This plate roofs the centre frame of a six-armed drone. Measured from the aircraft's axis, with 0° forward, arm clamps 10 mm long and 40 mm wide touch it from below at radii of 100 and 160 mm, at 30° and every 60° on; each has two M3 threads, 10 mm either side of the arm. M3 posts meet it at radii of 68 and 140 mm at 60°, 120°, 240° and 300°, and at 140 mm at 0° and 180°. Two M4 posts at 68 mm, at 0° and 180°, push it up with 700 N each when the parachute opens. Hands must reach a 100 mm wide power board under the centre, cables pass down 98 mm ahead of and behind the axis, and four 5 mm battery leads pass beyond 150 mm at the rear. It flies in rain, mass matters, and 40 are needed a year.

Everything here is holes in a flat sheet, so I laser-cut it from 2 mm 7075-T6 and anodise it. With no bends, I can use the stronger alloy. Each M4 post pushes on an 18 mm strip between the centre opening and a cable window. Taken as built in over the window's 28 mm, the strip sees 700 × 28 / 8 = 2,450 N mm on 9 mm³, or 270 MPa. That is about half of yield, but the sheet at the strip's ends bends too. On hinged ends the moment doubles and the stress is 540 MPa, past the yield of about 500. The frame's lower plate is screwed to the same posts and takes a share that I haven't counted, so it needs a pull test in the assembled frame, with 700 N on each post, before the drone flies.

The outline has a 52 mm wide tip at 168 mm radius over each arm, so every clamp is fully covered. A 120 mm hole in the centre gives access to the power board and still leaves 6.3 mm of metal to the M3 holes at 68 mm.

The windows ahead and behind pass the cables, and a notch 56 mm wide, cut in to 148 mm, passes the battery leads. Four more windows between the arms and six between the clamps save weight. All twelve together take out about 80 g. Their corners are rounded at 6 or 8 mm.

The part in CadQuery (millimetres):

```python
"""Upper plate."""

import math
import cadquery as cq


def sin(degrees):
    return math.sin(math.radians(degrees))


def cos(degrees):
    return math.cos(math.radians(degrees))


def ring(radius, angles):
    return [(radius * cos(a), radius * sin(a)) for a in angles]


def grid(xs, ys):
    return [(x, y) for x in xs for y in ys]


def both(size):
    return (size, -size)


def mirrored(half):
    """A closed outline from its half on the +y side."""
    return [(x, -y) for x, y in half] + half[::-1]


M3_CLEAR = 3.4
M4_CLEAR = 4.5
ARM_ANGLES = (30, 90, 150, 210, 270, 330)
BAY_ANGLES = (0, 60, 120, 180, 240, 300)
PLATE_T = 2
PLATE_R = 168
PLATE_TIP = 26
INNER_R = 100  # the two root clamps of each arm
OUTER_R = 160
CAP_SCREW_Y = 10  # the upper plate's own screws
SIDE_BAYS = (60, 120, 240, 300)
SPACER_IN = 68
SPACER_OUT = 140
ANCHORS = ring(SPACER_IN, (0, 180))  # M4 posts through both plates take the parachute's bridle: 1.4 kN when it opens at 20 m/s
CORNER_POSTS = ring(SPACER_OUT, SIDE_BAYS)
BAY_WINDOW = mirrored([(78, 14), (112, 26)])
CABLE_WINDOW = mirrored([(78, 14), (104, 26)])  # front and rear
NOTCH_X = -148  # way for the battery leads
HATCH_D = 120  # over the distribution board's plugs
HATCH_SCREWS = ring(SPACER_IN, SIDE_BAYS)
END_POSTS = ring(SPACER_OUT, (0, 180))
SPACERS = CORNER_POSTS + HATCH_SCREWS + END_POSTS


def outline(points, radius):
    """A polygon with rounded corners, as thick as the plate."""
    return cq.Workplane("XY").polyline(points).close().extrude(PLATE_T).edges("|Z").fillet(radius)


def swung(points, angle):
    return [(x * cos(angle) - y * sin(angle), x * sin(angle) + y * cos(angle)) for x, y in points]


def root_screws(radius, y):
    return [p for a in ARM_ANGLES for p in swung(grid((radius,), both(y)), a)]


def frame_plate():
    """What both centre plates have: six tips, twelve windows, and the holes of the posts."""
    body = outline([p for a in ARM_ANGLES for p in swung([(PLATE_R, -PLATE_TIP), (PLATE_R, PLATE_TIP)], a)], 8)
    for a in BAY_ANGLES:
        body = body.cut(outline(swung(BAY_WINDOW if a in SIDE_BAYS else CABLE_WINDOW, a), 6))
    for a in ARM_ANGLES:
        body = body.cut(outline(swung(mirrored([(114, 17), (146, 21)]), a), 8))
    return (
        body
        .pushPoints(SPACERS).circle(M3_CLEAR / 2).cutBlind(PLATE_T)
        .pushPoints(ANCHORS).circle(M4_CLEAR / 2).cutBlind(PLATE_T)
    )


notch = (
    cq.Workplane("XY")
    .box(30, 56, PLATE_T, centered=(True, True, False))
    .edges("|Z").fillet(6)
    .translate((NOTCH_X - 15, 0, 0))
)
hatch = cq.Workplane("XY").circle(HATCH_D / 2).extrude(PLATE_T)

result = (
    frame_plate()
    .cut(notch)
    .cut(hatch)
    .pushPoints(root_screws(INNER_R, CAP_SCREW_Y) + root_screws(OUTER_R, CAP_SCREW_Y))
    .circle(M3_CLEAR / 2)
    .cutBlind(PLATE_T)
)
```
